The electronics box of a field machine needs a base. Five a year; dust and showers.

Plan sizes are from the machine's centre, x right as seen from the front, y rearward; heights are from the rails' tops. It rests on a 25 mm rail at x = −420 (M6 bolts at y = 75, 230, 375), on a rear rail at y = 420, and on a 16 mm bearer at y = 62 (M6 at x = −385 and −135).

A lift-off cover goes over it. Inside, that spans x −434.8 to −111.2 and y 47.2 to 423.8, less the rear right corner, cut off from (−111, 180) to (−252, 424). Its roof is at 150.8.

It carries a 7 kg battery, 135 x 290 mm, under a clamp, and about 2 kg of electronics. Stop button, breaker, charging socket, a 60 mm fan and cables need places that stay wired when the cover is off. Two cables leave at the front, x −385 to −340. Bumps reach 3 g.

Since nothing wired may hang on the cover, two of the five walls belong to the tray. The rear wall and the slanted one rise to 148 mm and carry switches, socket, fan and grommets. The other three are 26 mm rims that the cover overlaps.

All of it is one sheet of 3 mm 5052-H32, laser cut, folded with a 3 mm radius and powder coated. This alloy bends without cracking and resists weather. The thickness gives pressed-in studs a hold, and the high walls stiffen the two edges beside them. The sheet lies about 1 mm inside the cover at the front, right and slanted walls, and 0.1 mm at the two walls that the cover is screwed to.

Eighteen M4 studs take the battery's clamp and the electrical units, so these are all fixed from above. Two M6 studs go down through the bearer. The front rim is notched for the two cables.

Twelve slots, 5 x 20 mm, let the fan's air and any water out through the floor.

The model, in CadQuery:

```python
"""Tray. The seam between its two high walls is filled with seam sealer. Here the rails' tops lie at z = 656, not at 0."""

from math import radians, sqrt, tan
import cadquery as cq

HALF = 420  # machine's centre to the middle of a rail
RAIL_TOP = 656
CLINCH = {4: (7.9, 2, 5.4), 6: (11, 4, 8.7)}  # self-clinching nuts: body, height, hole
CLEAR = {3: 3.4, 4: 4.5, 5: 5.5, 6: 6.6, 8: 9, 10: 10.5}
BOX_LEFT, BOX_RIGHT, BOX_FRONT, BOX_REAR, BOX_KNEE, BOX_SLANT = -436, -110, 46, 425, 180, 30
BOX = [(BOX_LEFT, BOX_FRONT), (BOX_RIGHT, BOX_FRONT), (BOX_RIGHT, BOX_KNEE), (BOX_RIGHT - (BOX_REAR - BOX_KNEE) * tan(radians(BOX_SLANT)), BOX_REAR), (BOX_LEFT, BOX_REAR)]
FRONT_WALL, SLANT_WALL, REAR_WALL, LEFT_WALL = 0, 2, 3, 4
COVER_T = 1.2
BEND_RELIEF = 1
TRAY_T, TRAY_R, TRAY_H = 3, 3, 26
NOTCH_X = (-385, -340)
NOTCH_SILL = 672
BEARER_Y = 62
FIXED_WALLS = (SLANT_WALL, REAR_WALL)
FIXED_H = 148
COVER_PLAY = (1, 1, 1, 0.1, 0.1)  # by wall: the cover lies against the two that it is screwed to
COVER_SCREWS = [(REAR_WALL, 30, 796.5), (REAR_WALL, 125, 796.5), (LEFT_WALL, 80, 675), (LEFT_WALL, 330, 675)]
GROMMETS = [(42, 739, 12), (100, 739, 12), (73, 772, 25)]  # place along the wall, z, hole
STOP_S, ISOLATOR_S, SWITCH_Z, STOP_HOLE = 45, 105, 772, 22.3  # 22 mm panel fitting, a palm's width from the machine's leg, which rises behind the box at x = -420
ISOLATOR_BUSH = 12.7
CHARGE_S, CHARGE_Z, CHARGE_D = 105, 708, 16  # GX16 socket
FAN = 60
FAN_HOLES = 50
FAN_S = 170
FAN_Z = 757
VENT_X, VENT_Y, VENT_PITCH, VENTS, VENT = (-222, -177, -130), 90, 26, 4, (5, 20)  # air and water leave through the floor, beside the drivers
TRAY_BOLTS = [(-HALF, 75), (-HALF, 230), (-HALF, 375)]  # its far end rests on the rear rail
BEARER_STUDS = [(-385, BEARER_Y), (-135, BEARER_Y)]
BATTERY = (135, 290, 80)
BATTERY_AT = (-345, 231)
DECK_T = 2
DECK_PLAY = 1
DECK_FOOT = 20
DECK_SCREW_X = 55
DECK_Y = BATTERY[1] / 2 + DECK_PLAY + DECK_T
DECK_SCREWS = [(x, y) for x in (-DECK_SCREW_X, DECK_SCREW_X) for y in (-DECK_Y - DECK_FOOT + 7, DECK_Y + DECK_FOOT - 7)]
# a unit on the tray, on two studs in line along y: x, y, pitch
DRIVERS = [(x, 147, 112) for x in (-245, -200, -155)]
CONVERTER_12, CONTACTOR = (-231, 250, 65), (-249, 320, 49)
FUSE, TERMINALS = (-260, 378, 35), (-180, 230, 51)
TRAY_UNITS = [*DRIVERS, CONVERTER_12, CONTACTOR, FUSE, TERMINALS]
Z = cq.Vector(0, 0, 1)


def square(pitch):
    return [(x * pitch / 2, y * pitch / 2) for x in (-1, 1) for y in (-1, 1)]


def wall_way(k):
    return (cq.Vector(*BOX[(k + 1) % 5]) - cq.Vector(*BOX[k])).normalized()


def wall_out(k):
    return wall_way(k).cross(Z)


def wall_plane(k):
    """The outer face of that wall of the cover: x runs along the wall, y is the height z."""
    return cq.Plane(origin=(*BOX[k], 0), xDir=wall_way(k), normal=wall_out(k))


def half_turn(k):
    return tan(wall_way(k - 1).getAngle(wall_way(k)) / 2)


def box_outline(insets):
    """The corners where the walls meet, each lying so far inside the cover's outer face."""
    corners = []
    for k in range(5):
        s = (insets[k - 1] - insets[k] * wall_out(k).dot(wall_out(k - 1))) / -wall_way(k).dot(wall_out(k - 1))
        corner = cq.Vector(*BOX[k]) + wall_way(k) * s - wall_out(k) * insets[k]
        corners.append((corner.x, corner.y))
    return corners


TRAY_INSETS = [COVER_T + play for play in COVER_PLAY]
TRAY_OUTLINE = box_outline([inset + TRAY_T + TRAY_R for inset in TRAY_INSETS])


def fold(k, t, r, height, relief):
    """A right-angled flange on the floor's edge k; beyond the bend it runs on to close the corners."""
    along, out = wall_way(k), wall_out(k)
    start = cq.Vector(*TRAY_OUTLINE[k], RAIL_TOP) + along * relief
    end = cq.Vector(*TRAY_OUTLINE[(k + 1) % 5], RAIL_TOP) - along * relief
    length = (end - start).Length
    before, after = [relief + r * half_turn(corner % 5) - 0.25 for corner in (k, k + 1)]
    root, c = r + t, sqrt(0.5)
    bend = (
        cq.Workplane(cq.Plane(origin=start, xDir=out, normal=-along))
        .moveTo(0, 0)
        .threePointArc((root * c, root * (1 - c)), (root, root))
        .lineTo(r, root)
        .threePointArc((r * c, root - r * c), (0, t))
        .close()
        .extrude(-length)
    )
    wall = (
        cq.Workplane(cq.Plane(origin=start + out * r, xDir=along, normal=out))
        .polyline([(-before, root), (length + after, root), (length + after, height), (-before, height)])
        .close()
        .extrude(t)
    )
    return bend.union(wall)


FAN_SCREWS = [(FAN_S + s, FAN_Z + z) for s, z in square(FAN_HOLES)]
NOTCH_S, NOTCH_W = sum(NOTCH_X) / 2 - BOX_LEFT, NOTCH_X[1] - NOTCH_X[0]
WALL_HOLES = [  # wall, place along it, z, diameter
    *((SLANT_WALL, s, z, hole) for s, z, hole in GROMMETS),
    (REAR_WALL, STOP_S, SWITCH_Z, STOP_HOLE),
    (REAR_WALL, ISOLATOR_S, SWITCH_Z, ISOLATOR_BUSH + 0.3),
    (REAR_WALL, CHARGE_S, CHARGE_Z, CHARGE_D + 0.3),
    *((SLANT_WALL, s, z, CLEAR[4]) for s, z in FAN_SCREWS),
    (SLANT_WALL, FAN_S, FAN_Z, FAN - 6),
    *((k, s, z, CLINCH[4][2]) for k, s, z in COVER_SCREWS),
]
UNIT_FIXINGS = [(x, y + s * pitch / 2) for x, y, pitch in TRAY_UNITS for s in (-1, 1)]
DECK_FIXINGS = [(BATTERY_AT[0] + x, BATTERY_AT[1] + y) for x, y in DECK_SCREWS]
TRAY_STUDS = UNIT_FIXINGS + DECK_FIXINGS

floor_plane = cq.Workplane("XY", origin=(0, 0, RAIL_TOP))
tray = floor_plane.polyline(TRAY_OUTLINE).close().extrude(TRAY_T)
for k in range(5):
    tray = tray.union(fold(k, TRAY_T, TRAY_R, FIXED_H if k in FIXED_WALLS else TRAY_H, 2 * BEND_RELIEF))

vents = [(x, VENT_Y + k * VENT_PITCH) for x in VENT_X for k in range(VENTS)]
tray = tray.cut(floor_plane.pushPoints(vents).slot2D(VENT[1], VENT[0], 90).extrude(TRAY_T))
for points, d in ((TRAY_STUDS, 4), (BEARER_STUDS, 6), (TRAY_BOLTS, CLEAR[6])):
    tray = tray.cut(floor_plane.pushPoints(points).circle(d / 2).extrude(TRAY_T))

notch = (
    cq.Workplane(wall_plane(FRONT_WALL))
    .center(NOTCH_S, RAIL_TOP + TRAY_H)
    .rect(NOTCH_W, 2 * (RAIL_TOP + TRAY_H - NOTCH_SILL))
    .extrude(-2 * TRAY_T)
    .edges("|Y")
    .fillet(2)
)
tray = tray.cut(notch)
for k, s, z, d in WALL_HOLES:
    tray = tray.cut(cq.Workplane(wall_plane(k)).moveTo(s, z).circle(d / 2).extrude(-2 * TRAY_T))

result = tray
```
